Each track needs a carrier that holds its four lower rollers under the frame. We build 600 a year.

Datum: first roller axis, track centreline, underside of the frame beams.
- Rollers, 130 mm in diameter and 116 mm long, waisted to 44 mm in the middle to clear the idler's rim, the sprocket and the track's lugs, at 0, 275, 550 and 825 mm, 79 mm below the beams. Their axles are 119.8 mm long and take an M12 bolt at each end.
- The carrier is welded under a 60 mm beam, centred 65 mm inboard, and two 60 mm cross stubs at 240 and 545 mm.
- Idler: axis at -87 mm, 30 mm above the datum. Rim 168 × 24 mm, hub 80 × 72 mm. An 8 mm cap is bolted to the hub's outer end; its three M6 heads stand 4 mm proud on a 66 mm circle. It moves 50 mm toward the rollers to free the track.
- Sprocket: axis at 875 mm, 36 mm up, 198 mm over the teeth, 20 mm thick.
- Track guide: M10 bolts at 647.5 and 727.5 mm, 56 mm down.
- The track's lugs reach 124 mm below the beams.

Crossing a ridge, one roller may carry 4.2 kN. Expect mud and stones.

The rollers need support at both axle ends, and the beams need a flat face to weld to. An inverted channel gives both in one piece. I laser-cut it from 6 mm S235 and fold it twice, so all the roller holes come from one cut and stay in line.

The legs stand 120 mm apart inside, which leaves 0.2 mm over the axles for the bolts to close. Each leg takes half of the 4.2 kN. The legs end 116 mm below the beams, 8 mm above the track's lugs, and leave 37 mm of plate below each hole centre.

Idler and sprocket dip below the web, so it is slotted at both ends. The slots are 32 mm wide for the idler's rim and the sprocket. At the idler end the slot widens to 100 mm for the hub. The bolt heads on the hub's cap stand 48 mm from the centreline and reach 8 mm below the top of the web. A 92 mm slot would clear the cap but end at 46 mm, and a head that is low would strike the web as the idler slides in; at 100 mm the heads pass with 2 mm to spare. That leaves only 2 mm of flat web beside each bend, too little to rest on the press brake's die, so I plasma-cut this wide part after folding. The narrow slot runs far enough in for the idler's 50 mm of travel.

The holes are 13 mm for M12 and 11 mm for M10. Both legs carry the guide holes, so one piece serves either side.

The model, in build123d:

```python
"""Roller channel. x runs across from the track's centreline, y forward and z up; the first roller's axis is at y = 35, the underside of the beams at z = 176."""

import math
from build123d import *

SIDES = (1, -1)


def polar(length, angle, start=(0, 0)):
    return (start[0] + length * math.cos(math.radians(angle)), start[1] + length * math.sin(math.radians(angle)))


def heading(a, b):
    return math.degrees(math.atan2(b[1] - a[1], b[0] - a[0]))


ROLLERS = [(35 + 275 * k, 97) for k in range(4)]
CHANNEL_W, CHANNEL_T, CHANNEL_Y, CHANNEL_Z = 120, 6, (-15, 905), (60, 176)
TRACK_GUIDE_Y = (ROLLERS[2][0] + ROLLERS[3][0]) / 2
TRACK_GUIDE_BOLTS = [(s * 40, 120) for s in SIDES]


def flat(point):
    return Vector(point[0], point[1], 0)


def strip(start, way, moves, thick):
    """The section of a bent sheet along its middle line; a move is a length, or (radius, angle to the left)."""
    edges, at = [], start
    faces = lambda point, angle: [flat(polar(s * thick / 2, angle + 90, point)) for s in SIDES]
    edges.append(Edge.make_line(*faces(at, way)))
    for move in moves:
        if isinstance(move, tuple):
            radius = math.copysign(*move)
            centre = polar(radius, way + 90, at)
            steps = [(polar(radius, way + move[1] * f - 90, centre), way + move[1] * f) for f in (0, 0.5, 1)]
            edges += [Edge.make_three_point_arc(*three) for three in zip(*(faces(*step) for step in steps))]
            at, way = steps[-1]
        else:
            edges += [Edge.make_line(a, b) for a, b in zip(faces(at, way), faces(polar(move, way, at), way))]
            at = polar(move, way, at)
    return Face(Wire(edges + [Edge.make_line(*faces(at, way))]))


def folded(corners, thick, inner):
    """The same from the corners of the middle line and the inner bend radius."""
    ways, radius = [heading(a, b) for a, b in zip(corners, corners[1:])], inner + thick / 2
    turns = [0, *((b - a + 180) % 360 - 180 for a, b in zip(ways, ways[1:])), 0]
    back, moves = [radius * math.tan(math.radians(abs(t) / 2)) for t in turns], []
    for k in range(len(ways)):
        moves += [math.dist(corners[k], corners[k + 1]) - back[k] - back[k + 1], (radius, turns[k + 1])]
    return strip(corners[0], ways[0], moves[:-1], thick)


def oblong(xs, ys, radius=0):
    with BuildSketch() as sketch:
        with Locations((sum(xs) / 2, sum(ys) / 2)):
            Rectangle(abs(xs[1] - xs[0]), abs(ys[1] - ys[0]))
        if radius:
            fillet(sketch.vertices(), radius)
    return sketch.face()


def disc(d, at=(0, 0)):
    return Pos(*at) * Face(Wire.make_circle(d / 2))


def pad(sketch, start, end, plane=Plane.XY, mode=Mode.ADD):
    extrude(plane.offset(start) * sketch, amount=end - start, dir=plane.z_dir, mode=mode)


def cut(sketch, start, end, plane=Plane.XY):
    pad(sketch, start, end, plane, Mode.SUBTRACT)


def pierce(d, spots, start, end, plane=Plane.XY):
    cut(Sketch([disc(d, spot) for spot in spots]), start, end, plane)


half, low, top = (CHANNEL_W + CHANNEL_T) / 2, CHANNEL_Z[0], CHANNEL_Z[1] - CHANNEL_T / 2
with BuildPart() as channel:
    pad(folded([(-half, low), (-half, top), (half, top), (half, low)], CHANNEL_T, 8), -CHANNEL_Y[1], -CHANNEL_Y[0], Plane.XZ)
    fillet(channel.edges().filter_by(Axis.X).group_by(Axis.Z)[0], 30)
    pierce(13, ROLLERS, -CHANNEL_W, CHANNEL_W, Plane.YZ)
    pierce(11, [(TRACK_GUIDE_Y + y, z) for y, z in TRACK_GUIDE_BOLTS], -CHANNEL_W, CHANNEL_W, Plane.YZ)
    for reach, span in ((50, (-60, 40)), (16, (-60, 90)), (16, (800, 950))):  # idler and sprocket dip through the web; the idler slides in 50 to free the track; the wide part is cut after folding
        cut(oblong((-reach, reach), span, 8), top - CHANNEL_T, top + CHANNEL_T)

result = channel.part
```
